- The finger lever on top of an imaging cabinet that swings filters under the lens.
- It sits on a shaft end: 8 mm round with two flats 6 mm apart, 3.8 mm high above its shoulder. An M4 screw with a 9 mm washer holds it down.
- With the changer in its first place, the lever points 75° clockwise, seen from above, from the line square to the flats. It sweeps 96° anticlockwise from there.
- A bush flange, 28 mm across, lies 0.1 mm under it, and the plate that the flange stands on 3.1 mm under it. A lens body stands 28 mm from the pivot on one side.
- A lug at the front limits the reach to about 70 mm.
- Finger force about 5.5 N, 58 mm from the pivot; a careless push against the end stop, 50 N.
- Gloved hands.
- 1,000 a year.

The shaft end is 3.8 mm high, so a 4 mm sheet stands 0.2 mm above it and the screw clamps the lever, not the shaft. That settles the stock: 5052 aluminium, which takes a bend at one thickness, cut by laser, tumbled and black anodised.

The hole copies the flats with 0.1 mm of play each side and is turned 75° to the arm, which sets the lever's direction. The flats would also let it go on half a turn out, so the fitter must watch that.

A 20 mm hub surrounds the hole. The arm tapers from 11 mm to 5 mm, following the bending moment. At 50 N the narrow end, 18 mm from the finger, sees 900 / 16.7 = 54 MPa in bending. The push on the raised tip adds about 30 MPa of twist; together that is still under half of what the sheet stands.

The last 22 mm bends up at 45°. A gloved finger can then push it from either side without scraping the plate, and the whole lever reaches only 63 mm.

CAD program (OpenSCAD, mm):

```openscad
// Filter lever. Along +x from its pivot; its tip is bent up.

$fn = 96;

ARM = 4;
STUB_D = 8;
STUB_FLAT = 3;
LEVER_ANGLE = -75;
LEVER_KNEE = 46;
LEVER_TIP = 22;
LEVER_BEND = 45;

eps = 0.01;

function arc(c, r, a0, a1, n = 12) =
    [for (i = [0:n]) let (a = a0 + (a1 - a0) * i / n) c + r * [cos(a), sin(a)]];

// The section of the bent tip about its middle line, from x = start.
module folded(start, thickness) {
    radius = 1.5 * thickness;
    c = [LEVER_KNEE - radius * tan(LEVER_BEND / 2), thickness / 2 + radius];
    tip = [LEVER_KNEE, thickness / 2] + LEVER_TIP * [cos(LEVER_BEND), sin(LEVER_BEND)];
    side = thickness / 2 * [sin(LEVER_BEND), -cos(LEVER_BEND)];

    polygon(concat(
        [[start, 0]],
        arc(c, radius + thickness / 2, -90, LEVER_BEND - 90),
        [tip + side, tip - side],
        arc(c, radius - thickness / 2, LEVER_BEND - 90, -90),
        [[start, thickness]]
    ));
}

// The shaft end's round with two flats, grown by play all round.
module keyed(play) {
    intersection() {
        circle(d = STUB_D + 2 * play);
        square([2 * (STUB_FLAT + play), 20], center = true);
    }
}

union() {
    rotate([90, 0, 0])
        linear_extrude(5, center = true)
            folded(LEVER_KNEE - 6 - eps, ARM);

    linear_extrude(ARM)
        difference() {
            union() {
                circle(10);
                polygon([[0, -5.5], [LEVER_KNEE - 6, -2.5], [LEVER_KNEE - 6, 2.5], [0, 5.5]]);
            }
            rotate(-LEVER_ANGLE) keyed(0.1);
        }
}
```
